This is the left outer wall of a low cabinet, beside a stack of three drawers. 400 a year, for dry rooms.

Heights are from its lower end, depths from its rear edge.

- Stands between two horizontal boards 417 mm apart; outer and inner faces are 19 mm apart.
- Finished depth 425 mm, including a 1 mm ash band on the front.
- 8 x 30 dowels join each end at depths 68, 164, 260 and 356, mid-thickness; 11 mm of each sits in the horizontal board.
- A 4 mm back panel laps 11.5 mm over the inner face's line; its front face is at depth 5.
- Three drawer runners: 3.5 mm screws at heights 52.4, 204.4 and 356.4, depths 40.5, 215.5 and 390.5, entering 15.5 mm.
- Two drawer-stop rails: 6 mm dowels at heights 107 and 259, depths 332 and 356, entering 10 mm.
- Carries about 750 N from above, and 100 N forward at a rail end.
- The outer face is on show.

The outer face shows, so nothing may break through it. I use 19 mm plywood with ash veneer on both faces, grain upright, sawn to 417 x 424 mm; the front band makes up the last millimetre.

The 750 N is no problem: over 417 mm of height, the board's end area of about 8,000 mm² sees 0.1 MPa. Thickness is set by the holes. The runner screws enter 15.5 mm, so their 2.5 mm pilots go 16.5 deep and leave 2.5 mm of wood. The stop dowels' holes are 11 deep.

The rear rebate is 12 mm wide and 5 mm deep. It hides the back panel's edge behind 7 mm of board and lets the panel sit 1 mm below the rear edge. It can run through from end to end, since both ends are covered.

The router cuts the rebate and all face holes from the inner side. A jig bores the end holes 20 mm deep, which leaves 1 mm for glue beyond each dowel.

The model, in CadQuery:

```python
"""Base side left.

It lies on its outer face. x runs down the board from mid-height, so the lower end is at x = +208.5.
The rear edge is on y = 0, with the front toward -y; the inner face is on z = 0.
"""

import cadquery as cq

LEFT = -1
BOARD = 19  # plywood, bought with ash veneer on both faces
BAND = 1
REBATE_W = 12
REBATE_D = 5
DOWEL_D, DOWEL_L, DOWEL_FACE = 8, 30, 11  # base; the last is its length in a board's face
PEG_D = 6
PEG_FRONT = 10
GLUE_ROOM = 1
PILOT = {3: 2, 3.5: 2.5, 4: 2.8, 5: 3.5}  # drill for each size of wood screw
PILOT_DEEP = 16.5
LEG_H = 175
BASE_H, BASE_D = 455, 425
BASE_TOP, BASE_MID = LEG_H + BASE_H, LEG_H + BASE_H / 2
UPRIGHT_H = BASE_H - 2 * BOARD
DOWEL_REAR, DOWEL_PITCH = 68, 96
DOWEL_Y = [-DOWEL_REAR - k * DOWEL_PITCH for k in range(4)]
TOP_REVEAL = 5
STANDOFF = 2.5
FRONT_Y = -BASE_D - STANDOFF  # inner faces of the drawer fronts
FRONT_TOP = BASE_TOP - TOP_REVEAL
DRAWER_PITCH, FRONT_H = 152, 129
BOX_L, BOX_H, BOX_T, BOX_UP, BOX_TAIL = 420, 90, 12, 9, 14
RUNNER_L = 412
RUNNER_PLAY = 0.8
RUNNER_NOSE = 6
RUNNER_PITCH = 175
BOX_BACK = BOX_L - BOX_TAIL - BOX_T  # from the front to the back's inner face
DRAWER_Z = [FRONT_TOP - FRONT_H - k * DRAWER_PITCH for k in range(3)]  # lower edges of the fronts
RUNNER_Y = FRONT_Y + RUNNER_NOSE + RUNNER_L / 2
RUNNER_Z = [z + BOX_UP + (BOX_H + RUNNER_PLAY) / 2 for z in DRAWER_Z]
TRAVEL = 280
BUTTON_T = 8
STOP_W = 45
STOP_T = 12
STOP_PEG_Y = (-12, 12)
STOP_Y = FRONT_Y + BOX_BACK - BUTTON_T - TRAVEL - STOP_W / 2
STOP_Z = [BASE_TOP - BOARD - k * DRAWER_PITCH for k in (1, 2)]  # tops of the rails


def runner_holes(hand):
    return [(hand * (z - BASE_MID), RUNNER_Y + k * RUNNER_PITCH) for z in RUNNER_Z for k in (-1, 0, 1)]


def stop_holes(hand):
    return [(hand * (z - STOP_T / 2 - BASE_MID), STOP_Y + y) for z in STOP_Z for y in STOP_PEG_Y]


def make_upright(depth):
    board = (
        cq.Workplane("XY")
        .box(UPRIGHT_H, depth - BAND, BOARD, centered=(True, False, False))
        .translate((0, BAND - BASE_D, -BOARD))
    )
    dowels = (
        cq.Workplane("YZ", origin=(UPRIGHT_H / 2, 0, -BOARD / 2))
        .pushPoints([(y, 0) for y in DOWEL_Y])
        .circle(DOWEL_D / 2)
        .extrude(-(DOWEL_L - DOWEL_FACE + GLUE_ROOM))
    )
    return board.cut(dowels).cut(dowels.mirror("YZ"))


rebate = (
    cq.Workplane("XY")
    .box(UPRIGHT_H, REBATE_D, REBATE_W, centered=(True, False, False))
    .translate((0, -REBATE_D, -REBATE_W))
)

result = (
    make_upright(BASE_D)
    .cut(rebate)
    .pushPoints(runner_holes(LEFT))
    .hole(PILOT[3.5], PILOT_DEEP)
    .pushPoints(stop_holes(LEFT))
    .hole(PEG_D, PEG_FRONT + GLUE_ROOM)
)
```
